Gears of this kind turn a drive shaft's motion through 90° at the corners of a robot arm, at equal speed. Two identical gears make a pair; smaller and larger pairs share the same apex, from which all distances are taken.

- Shaft: Ø30, shoulder at 65 mm, key 3 mm wide and 8 long, centred at 59.75 mm, standing 1.2 mm proud.
- A clamp nut, Ø36.5, sits from 47.5 to 52.5 mm and presses the gear towards the shoulder.
- The gear carries the inner ring of a 35 x 47 x 7 bearing, from 58 to 65 mm.
- It also houses the outer ring of the next smaller shaft's bearing, Ø37, from 40 to 47 mm.
- The next larger gear begins at 45 mm and leaves a Ø48 bore, Ø47 from 57 mm on.
- Torque 3.1 N m at peak, about 1,000 rpm, in grease that is seldom renewed.
- Backlash 0.15 mm a pair.
- The maker has no gear-cutting machine. 100 a year.

The gear is also two bearing seats, so it becomes a cup with a tail. The Ø37 cup takes the smaller bearing and the nut, and the Ø35 tail carries the gear's own bearing. Between them a Ø43 hub keeps 3 mm of wall round the cup and passes into the larger gear's bore.

I choose 30 straight teeth of module 2.5, on a 75 mm pitch circle. The shop can mill them one gap at a time on a turned blank. They are 6.5 mm wide. At 35.2 mm mean radius the peak gives 3.1 / 0.0352 = 88 N, or about 20 MPa at the root, so wear decides the material: 420 stainless, hardened. Bore, cup, tail and back are ground afterwards, because hardening moves them.

Each gear's teeth are thinned by 0.075 mm, half the pair's backlash. The broached keyway runs right through.

The model, in build123d:

```python
"""Mitre gear 30."""

import math
from collections import namedtuple
from build123d import *

JOURNAL_FIT = 0.01
SEAT_FIT = 0.01
SLIP, REAM_RUN = 0.03, 0.6  # a keyed gear on its journal, and a dowel in the piece that comes off; how far the drill goes past a reamer
LEAD, EDGE = 0.5, 1  # chamfers: lead-in, and the seams that show
PITCH = {3: 0.5, 4: 0.7, 5: 0.8, 6: 1, 8: 1.25, 12: 1.75, 16: 1.5, 18: 1, 20: 1, 28: 1, 38: 1, 48: 1}
CLEAR = {3: 3.4, 4: 4.5, 5: 5.5, 6: 6.6, 8: 9}
Level = namedtuple("Level", "teeth journal key nut hub bearing bore outside width")  # key: its length; nut: its thickness; hub: from the apex to the bearing, or to the crown's flange
LEVELS = {
    1: Level(54, 60, 14, None, 77, None, None, None, None),
    2: Level(46, 50, 14, 5, 109, 6811, 55, 72, 9),
    3: Level(38, 40, 14, 5, 82, 6809, 45, 58, 7),
    4: Level(30, 30, 8, 5, 58, 6807, 35, 47, 7),
    5: Level(22, 20, 8, 4, 40, 6805, 25, 37, 7),
    6: Level(14, 12, 8, None, 26, 6901, 12, 24, 6),
}
MODULE, PRESSURE_ANGLE, ADDENDUM, DEDENDUM, BACKLASH = 2.5, 20, 2, 2.75, 0.075  # straight stub teeth; each gear gives half of a pair's backlash
TOOTH_FACE, GEAR_RIM, HUB_WALL, CUP_RELIEF = 6.5, 4, 3, 0.5
RING_LAND = 1.9
CROWN_PILOT, CROWN_FLANGE, CROWN_WEB, CROWN_CIRCLE, CROWN_SCREWS = 78, 108, 6, 96, 6
SHIM = 0.5
Key = namedtuple("Key", "width length sunk way")  # DIN 6885 A; sunk in the shaft; way: the hub's keyway
GEAR_KEY = Key(3, 8, 1.8, 1.4)
RING_WALL = 4
ROOT2 = math.sqrt(2)


def broken(corners):
    """An outline whose corners (a, b, size) are chamfered by that size."""
    points = []
    for before, corner, after in zip([corners[-1], *corners], corners, [*corners[1:], corners[0]]):
        if len(corner) == 2:
            points.append(corner)
            continue
        for other in (before, after):
            share = corner[2] / math.dist(corner[:2], other[:2])
            points.append(tuple(c + (o - c) * share for c, o in zip(corner[:2], other)))
    return points


def sketch_of(corners, plane=Plane.XZ):
    with BuildSketch(plane) as outline:
        Polygon(*broken(corners), align=None)
    return outline.sketch


def ring(inner, outer, low, high, edge=0):
    """The half section of a plain ring."""
    corners = [(inner, low), (outer, low), (outer, high), (inner, high)]
    return [(*c, edge) if edge and c[0] else c for c in corners]


def circle_of(diameter, count, start=0, step=None):
    angles = [math.radians(start + k * (step or 360 / count)) for k in range(count)]
    return [(diameter / 2 * math.cos(a), diameter / 2 * math.sin(a)) for a in angles]


def top(z):
    return Plane.XY.offset(z)


Holes = namedtuple("Holes", "face at kind d depth head sunk", defaults=(0, 0))


def reamer_drill(d):
    return round(d - 0.22, 1)


def drilled_depth(holes):
    return holes.depth + 2.5 * PITCH[holes.d] if holes.kind == "tap" else holes.depth


def hole_section(holes):
    r, deep = holes.d / 2, -holes.depth
    if holes.kind == "tap":
        core, bottom = r - PITCH[holes.d] / 2, -drilled_depth(holes)
        return [(0, 0), (r, 0), (r, deep), (core, deep), (core, bottom), (0, bottom - core * math.tan(math.radians(20)))]
    if holes.kind == "ream blind":
        core = reamer_drill(holes.d) / 2
        return [(0, 0), (r, 0), (r, deep), (core, deep), (core, deep - REAM_RUN), (0, deep - REAM_RUN)]
    if holes.sunk:
        return [(0, 0), (holes.head / 2, 0), (holes.head / 2, -holes.sunk), (r, -holes.sunk), (r, deep), (0, deep)]
    if holes.head:
        return [(0, 0), (holes.head / 2, 0), (r, r - holes.head / 2), (r, deep), (0, deep)]
    return ring(0, r, deep, 0)


def drill(patterns):
    """Cuts the patterns into the part that is being built."""
    for holes in patterns:
        tool = revolve(sketch_of(hole_section(holes)), Axis.Z, mode=Mode.PRIVATE)
        add([holes.face.location * Pos(x, y) * tool for x, y in holes.at], mode=Mode.SUBTRACT)


def pitch_radius(axis):
    return MODULE * LEVELS[axis].teeth / 2


def flank(axis, height):
    """The involute at that height over the pitch cone: its radius at unit distance from the apex, and half the tooth's angle."""
    radius, alpha = pitch_radius(axis), math.radians(PRESSURE_ANGLE)
    cone = radius * ROOT2
    beta = math.acos(min(1, cone * math.cos(alpha) / (cone + height)))
    half = math.pi / 2 / LEVELS[axis].teeth - BACKLASH / 2 / radius + (math.tan(alpha) - alpha - math.tan(beta) + beta) * ROOT2
    return (cone + height) / (cone - height), half


def tooth_section(axis, z):
    """All teeth, cut square to the axis at z from the apex."""
    step = 2 * math.pi / LEVELS[axis].teeth
    heights = [flank(axis, h) for h in (-DEDENDUM, 0, ADDENDUM + 0.2)]
    edges = []
    for k in range(LEVELS[axis].teeth):
        rise, fall, next_rise = ([(z * q * math.cos(n * step + side * a), z * q * math.sin(n * step + side * a), z) for q, a in heights] for n, side in ((k, -1), (k, 1), (k + 1, -1)))
        edges += [Edge.make_three_point_arc(*rise), Edge.make_line(rise[2], fall[2]), Edge.make_three_point_arc(*fall[::-1]), Edge.make_line(fall[0], next_rise[0])]
    return Face(Wire(edges))


def journal_size(d):
    """The middle of k5, which is half as tight on the smallest bearing."""
    return d + (JOURNAL_FIT if d > LEVELS[6].journal else JOURNAL_FIT / 2)


def bearing_seat(outside):
    return (outside + SEAT_FIT) / 2


def tail_end(axis):
    return LEVELS[axis].hub + LEVELS[axis].width


def bearing_stop(axis):
    """Where a bearing's outer ring is backed, through its shim; A6's shim lies on the gear's side."""
    return tail_end(axis) + (SHIM if axis < 6 else 0)


def cup_floor(axis):
    return bearing_stop(axis + 1) + LEVELS[axis].nut


def gear_bore(axis):
    """Each gear slips on by hand, except A6's pinion, which is pressed on its input shaft; the smallest shares its bearing's journal."""
    return {1: CROWN_PILOT, 6: LEVELS[6].journal + SLIP}.get(axis, LEVELS[axis].journal)


def gear_toe(axis):
    """The share of the cone that lies within the teeth's inner ends, and how far the gear's front is from the apex."""
    r = pitch_radius(axis)
    toe = 1 - TOOTH_FACE / (r * ROOT2)
    return toe, (r + (DEDENDUM + LEAD) / ROOT2) * toe


def cup_outline(axis, front):
    """From the seat's far end to the mouth: the next smaller gear's bearing slides in here."""
    inner = LEVELS[axis + 1]
    seat, lead = bearing_seat(inner.outside), inner.hub - EDGE
    return [(seat, lead), (seat + CUP_RELIEF, lead - CUP_RELIEF), (seat + CUP_RELIEF, front, LEAD)] if lead - front > 2 else [(seat, front, LEAD)]


def gear_outline(axis):
    """The blank: A1's is a crown for a flange, A6's has a plain hub, the others have a cup and a tail."""
    level, r = LEVELS[axis], pitch_radius(axis)
    (toe, front), tip, root = gear_toe(axis), ADDENDUM / ROOT2, (DEDENDUM + LEAD) / ROOT2
    bore, back, web = gear_bore(axis) / 2, level.hub - SHIM, r + GEAR_RIM
    rim = [((r - root) * toe, front), ((r + tip) * toe, (r - tip) * toe), (r + tip, r - tip), (r - GEAR_RIM, web)]
    if axis == 1:
        recess, hub = CROWN_FLANGE / 2, CROWN_FLANGE / 2 + RING_WALL
        return [*rim, (hub, web, LEAD), (hub, back, LEAD), (bore, back, 0.3), (bore, back - CROWN_WEB, 0.3), (recess, back - CROWN_WEB, LEAD), (recess, front, LEAD)]
    if axis == 6:
        hub = level.journal / 2 + HUB_WALL + 1
        return [*rim, (hub, web, LEAD), (hub, back - EDGE), (bore + RING_LAND, back), (bore, back, 0.3), (bore, front)]
    cup, tail = LEVELS[axis + 1].outside, journal_size(level.bore) / 2
    return [*rim, (cup / 2 + HUB_WALL, web, LEAD), (cup / 2 + HUB_WALL, level.hub - EDGE), (level.bore / 2 + RING_LAND, level.hub), (tail, level.hub), (tail, tail_end(axis), LEAD),
            (bore, tail_end(axis), 0.3), (bore, cup_floor(axis), 0.3), (bearing_seat(cup), cup_floor(axis)), *cup_outline(axis, front)]


def crown_screws():
    return circle_of(CROWN_CIRCLE, CROWN_SCREWS)


def crown_holes():
    return [Holes(top(LEVELS[1].hub - SHIM), crown_screws(), "drill", CLEAR[5], CROWN_WEB)]


def keyway(key, bore, low, high):
    with Locations((0, 0, low)):
        Box(bore / 2 + key.way, key.width, high - low, align=(Align.MIN, Align.CENTER, Align.MIN), mode=Mode.SUBTRACT)


axis = 4

outline = gear_outline(axis)
back = max(corner[1] for corner in outline)
with BuildPart() as gear:
    revolve(sketch_of(outline), Axis.Z)
    loft([tooth_section(axis, z) for z in (pitch_radius(axis) - 8, back + 1)], ruled=True, mode=Mode.INTERSECT)
    if axis == 1:
        drill(crown_holes())
    else:
        keyway(GEAR_KEY, LEVELS[axis].journal, 0, back)

result = gear.part
```
